Design the top bar of a tube bender's frame, which holds the upper ends of the tool pins. From the main axis, y along the bar, in mm: a 38 bush with a 51 x 2 flange, flush on top, at (0, 0); an 18 pin at (-39, 150); 32 pins at x = -39, y = 193, 233, 273 and 313. Posts with 22 spigots, 4 long, and M16 bolts stand below at (-49, 433), (12, 364) and (12, 488). An M8 pivot screw enters the side x = 30 at y = 415. The tools pull the axis end with up to 14 kN, leaning up to 20° from y towards +x. A 22 pin, turning clockwise round the axis, starts beside the bar at (-5, 49); for larger dies it stands at 98 or 140 radius instead, at (-8, 98) or (-11, 140) when turned back as far. An 18 pin with a knob, as near as 57 to the axis, turns with it at the bar's height, there from 32° clockwise to 190°. A bolt head 28 across, at 90 radius, sweeps clockwise just above the bar's underside from 0° to 159°. Yearly need: 500.

Three moving things shape this bar. The 22 pin starts where a straight bar would stand, so I cut the side back to x = -18 between y = 42 and 154. At 98 or 140 radius, turned back as far, the pin would still run 1 or 4 mm into that side. A deeper cut would thin the 12 mm left beside the 18 mm hole, so larger dies must start at least 3° further clockwise. The bolt head leaves a clear radius of 76 mm, and a square corner at the nose would reach 79, so the nose is cut off at a slant. The 18 pin, at 57 radius, would end its turn inside a square nose; the slant clears it by 11 mm.

What remains beside the pin is a neck 56 mm wide. In 25 mm S355 plate, 14 kN leaning 20° gives it about 150 N/mm² at the 18 mm hole, bending and pull together.

The plate is cut by laser, then drilled and bored, so that the pin holes line up with the bar below. Seats 4.5 mm deep in the underside take the post spigots with 0.5 to spare, and the bolts pass through 17.5 mm holes. A 53 mm recess, 2 mm deep, sinks the bush's flange. The M8 thread is tapped into the side in a jig.

The model, in CadQuery:

```python
"""Counter die platform."""

import cadquery as cq

BAR = 25
EDGE = 0.5
M8, M16 = 8, 16
CLEAR = {M16: 17.5}
CORE = {M8: 6.8}
LARGE_D = 32
PIN_D = 18
SLEEVE_D = 38
TOP_FLANGE, FLANGE_SEAT_D = (51, 2), 53
NEAR, FAR, NOSE, END = -74, 30, -28, 505
BAR_NOSE = [(NEAR, 66, 10), (-24, NOSE, 10), (FAR, NOSE, 10), (FAR, 24, 10), (-18, 42, 15), (-18, 154, 5), (FAR, 165, 5)]
TOP_BAR_END = [(FAR, END, 8), (-6, END, 8), (NEAR, 450, 8)]
FRAME_POSTS = [(-49, 433), (12, 364)]
TIE_POST = (12, 488)
POST_SPIGOT = (22, 4)  # it locates the bars on each other
COUNTER_AT = (-39, 150)
LARGE_HOLES = [(COUNTER_AT[0], 193 + 40 * i) for i in range(4)]
HOLD_PIVOT = 415


def rounded_plate(corners, thickness):
    """A plate with an outline through corners (x, y, radius)."""
    plate = cq.Workplane("XY").polyline([c[:2] for c in corners]).close().extrude(thickness)
    for x, y, r in corners:
        plate = plate.edges(cq.selectors.NearestToPointSelector((x, y, thickness / 2))).fillet(r)
    return plate


def run_out(d):
    """How much deeper than its thread a blind hole is drilled."""
    return 2 * (d - CORE[d])


def blind_thread(d, depth):
    r, floor = CORE[d] / 2, -depth - run_out(d)
    return (
        cq.Workplane("XZ")
        .polyline([(0, floor - 0.36 * r), (r, floor), (r, -depth), (d / 2, -depth), (d / 2, 0), (0, 0)])
        .close()
        .revolve(360, (0, 0, 0), (0, 1, 0))
    )


posts = [*FRAME_POSTS, TIE_POST]

bar = (
    rounded_plate(BAR_NOSE + TOP_BAR_END, BAR)
    .copyWorkplane(cq.Workplane("XY", origin=(0, 0, BAR)))
    .pushPoints([(0, 0)])
    .cboreHole(SLEEVE_D, FLANGE_SEAT_D, TOP_FLANGE[1])
    .pushPoints([COUNTER_AT])
    .hole(PIN_D)
    .pushPoints(LARGE_HOLES)
    .hole(LARGE_D)
    .pushPoints(posts)
    .hole(CLEAR[M16])
)

spigot_seats = (
    cq.Workplane("XY")
    .pushPoints(posts)
    .circle(POST_SPIGOT[0] / 2)
    .extrude(POST_SPIGOT[1] + EDGE)
)
bar = bar.cut(spigot_seats)

# the holding lever's pivot
pivot = blind_thread(M8, 2 * M8).rotate((0, 0, 0), (0, 1, 0), 90).translate((FAR, HOLD_PIVOT, BAR / 2))

result = bar.cut(pivot)
```
